- Tips a drone's spray lance slightly nose down; 1.5 to 1.7° is wanted.
- The lance's flat root plate rests on four equal saddles, two on a front bar and two on a rear bar. The bars are round, level and 108 mm apart, and the saddles can turn on them until they are clamped.
- Each saddle's top is 12 mm across the lance and 36 mm along it.
- Two M4 screws, 26 mm apart along the lance, go down through the plate into each saddle.
- Each saddle carries up to about 130 N.
- Outdoors, wet. 300 a year.

Raising the rear of the plate tips the nose down. Over 108 mm, 1.6° needs 108 × sin 1.6° = 3.0 mm, which is a stock sheet thickness. So a plain packer under the plate at each rear saddle does it: 3 mm gives 1.59°. The next stock size down, 2.5 mm, would give only 1.33°.

The other way is a taller saddle for the rear bar, but that makes two kinds of a milled part. A flat packer lets all four saddles stay the same.

It is laser-cut from 6061 sheet, 12 × 40 mm with 2 mm corners, and has two 4.5 mm holes for the M4 screws. They keep it in place, so it needs no glue. It is deburred, so that plate and saddle lie flat on it, and anodised against the wet.

CAD program (build123d, mm):

```python
"""Saddle shim."""

from build123d import *

CLEAR = {3: 3.4, 4: 4.5, 5: 5.5, 6: 6.6}  # clearance holes for metric screws, by thread size
SADDLE_L = 36
SADDLE_T = 12
SADDLE_SCREWS = (-13, 13)
SHIM_T = 3
UP = Rot(0, 0, 0)
HANGING = (Align.CENTER, Align.CENTER, Align.MAX)


def drill(places, d, depth):
    with Locations(*places):
        Cylinder(d / 2, depth, align=HANGING, mode=Mode.SUBTRACT)


def on(points, z, way=UP):
    return [Pos(x, y, z) * way for x, y in points]


def slab(length, width, thickness, radius=2):
    with BuildPart(mode=Mode.PRIVATE) as piece:
        with BuildSketch():
            RectangleRounded(length, width, radius)
        extrude(amount=thickness)
    return piece.part


with BuildPart() as shim:
    add(slab(SADDLE_T, SADDLE_L + 4, SHIM_T))
    drill(on([(0, y) for y in SADDLE_SCREWS], SHIM_T), CLEAR[4], SHIM_T)

result = shim.part
```
